The front rubber blade of a floor-cleaning robot's squeegee is 680 mm long, 3 mm thick and 38 mm high, and this part clamps it against a flat steel wall so that it can be changed when worn. Six M4 screws pass through it into the wall, 28 mm above the floor, at 60, 180 and 300 mm to each side of the middle, and the lowest 20 mm of the blade must stay free to bend. The floor drags on the blade with up to 70 N in either direction; dirty water and detergent wash over the part, hands touch it at every blade change, and 1,500 a year are wanted.

A plain strip spreads the grip of six screws along the rubber. It is as long as the blade, 680 mm, and 18 mm high, from the top of the free lip to the blade's upper edge.

The 120 mm between screws sets the thickness. The drag of 70 N pulls at the floor, 20 mm below the strip. When it pulls the lip away from the wall, the blade levers over the strip's lower edge, with its top 18 mm higher as the other support, and presses on the strip with 70 x 38 / 18 = 148 N, or 0.22 N per millimetre. Between two screws that hold it level, a strip of 1.5 mm then bows by about 0.12 mm, which 3 mm of rubber takes up.

Stainless 304 needs no coating that detergent or a slipping key could damage. The strip is laser cut with 4.5 mm clearance holes, 8 mm above its lower edge. It is then deburred all round, ends and corners too, because its lower edge lies on the bending rubber and all of them meet fingers when the blade is changed.

The model, in FreeCAD:

```python
"""Front strap, drawn lying flat: x runs along the blade from its middle, y is the height above the floor."""

import FreeCAD as App
import Part
from FreeCAD import Vector

SQUEEGEE_HALF = 340
SQUEEGEE_Z = 34
SQUEEGEE_SHEET = 4
WALL_FOOT = 20
BLADE_STRAP = 1.5
BLADE_SCREW_Z = 28
BLADE_SCREWS = (-300, -180, -60, 60, 180, 300)


def holes(d, places):
    return [Part.makeCylinder(d / 2, thickness + 2, Vector(x, y, -1)) for x, y in places]


SQUEEGEE_TOP = SQUEEGEE_Z + SQUEEGEE_SHEET
low = WALL_FOOT
high = SQUEEGEE_TOP
thickness = BLADE_STRAP
d = 4.5

strip = Part.makeBox(2 * SQUEEGEE_HALF, high - low, thickness, Vector(-SQUEEGEE_HALF, low, 0))
strip = strip.cut(holes(d, [(y, BLADE_SCREW_Z) for y in BLADE_SCREWS]))

result = strip
Part.show(result)
```
